Each arm of a drone ends in a pod with one motor above and one below. This part is the core of the beam that joins them to the arm. Datum: the motors' common axis is z; x points outward along the arm; z = 0 is midway.

- Motor seats, 14 mm wide, lie against it above and below at z ±13.
- M4 screws enter from above and below at x −102 and −47, their tips reaching z ±3.
- M3 screws do the same at x −75 and −38.5, with tips at about z ±5.
- An M3 screw from the side at x 0, z ±7.5 clamps each motor's tie block, with 8 mm left for thread.
- A speed controller, 42 × 21 × 7, is taped to each side at x −75. The sleeve is 36 mm wide inside. At x −108.3 two webs stop the motor seats, and the controllers' leads pass between them.
- Load: 55 N along z at x 0.
- Outdoors, dry. 240 a year.

Screws from both edges and both sides need metal threads, so I mill it from 6061 flat bar. It is 115 mm long, 26 high and 8 thick. The 8 mm leaves 2 mm beside an M4 thread and gives the tie-block screws their full engagement. With a controller on each side the stack is 22 mm wide, inside the 36 mm sleeve.

Three windows, 18 mm high, take out weight between the screws and leave 4 mm flanges. The longest, 24 mm, sits next to the motors. There the 55 N splits between two flanges: 27.5 × 12 = 330 N·mm on 21 mm³ is 15 MPa, and overall bending adds 3. The alloy yields at about 275 MPa.

The edge holes are drilled straight through and tapped from both edges, 12.5 deep for M4 and 9.5 for M3, so opposite screws share one drilling and don't meet.

The model, in FreeCAD:

```python
"""Spine. Drawn flat: y here is the brief's z, and z here runs through the thickness, with the motors' axis at 4."""

import FreeCAD as App
import Part
from FreeCAD import Vector

Y = Vector(0, 1, 0)
Z = Vector(0, 0, 1)
SIDES = (-1, 1)  # lower, upper
PITCH = {3: 0.5, 4: 0.7}
SLEEVE_SCREW_XS = (-102, -47)
SHELL_SCREW_X = -38.5
SEAT_SCREW_X = -75
SPINE_X, SPINE_T, SPINE_H = (-108, 7), 8, 26
SPINE_WINDOWS = [(-88.5, 13), (-61, 13), (-19, 24)]  # centre, length
SPINE_HOLES = [(x, 4, 12.5) for x in SLEEVE_SCREW_XS] + [(x, 3, 9.5) for x in (SEAT_SCREW_X, SHELL_SCREW_X)]  # x, thread, depth
CLEAT_SCREW_Z = 7.5


def rounded_plate(x, length, height, radius):
    """A plate of the spine's thickness, centred on (x, 0), with rounded corners."""
    plate = Part.makeBox(length, height, SPINE_T, Vector(x - length / 2, -height / 2, 0))
    corners = [e for e in plate.Edges if e.BoundBox.ZLength > SPINE_T / 2]
    return plate.makeFillet(radius, corners)


def hole(shape, at, along, d, depth):
    return shape.cut(Part.makeCylinder(d / 2, depth, at, along))


spine = rounded_plate(sum(SPINE_X) / 2, SPINE_X[1] - SPINE_X[0], SPINE_H, 2)
for x, length in SPINE_WINDOWS:
    spine = spine.cut(rounded_plate(x, length, SPINE_H - 8, 3.5))

for x, d, depth in SPINE_HOLES:
    spine = hole(spine, Vector(x, SPINE_H / 2, SPINE_T / 2), Y * -1, d - PITCH[d], SPINE_H)
    for s in SIDES:
        spine = hole(spine, Vector(x, s * SPINE_H / 2, SPINE_T / 2), Y * -s, d, depth)
for s in SIDES:  # for the cleats, the motors' tie blocks
    spine = hole(spine, Vector(0, s * CLEAT_SCREW_Z, 0), Z, 3, SPINE_T)

result = spine
Part.show(result)
```
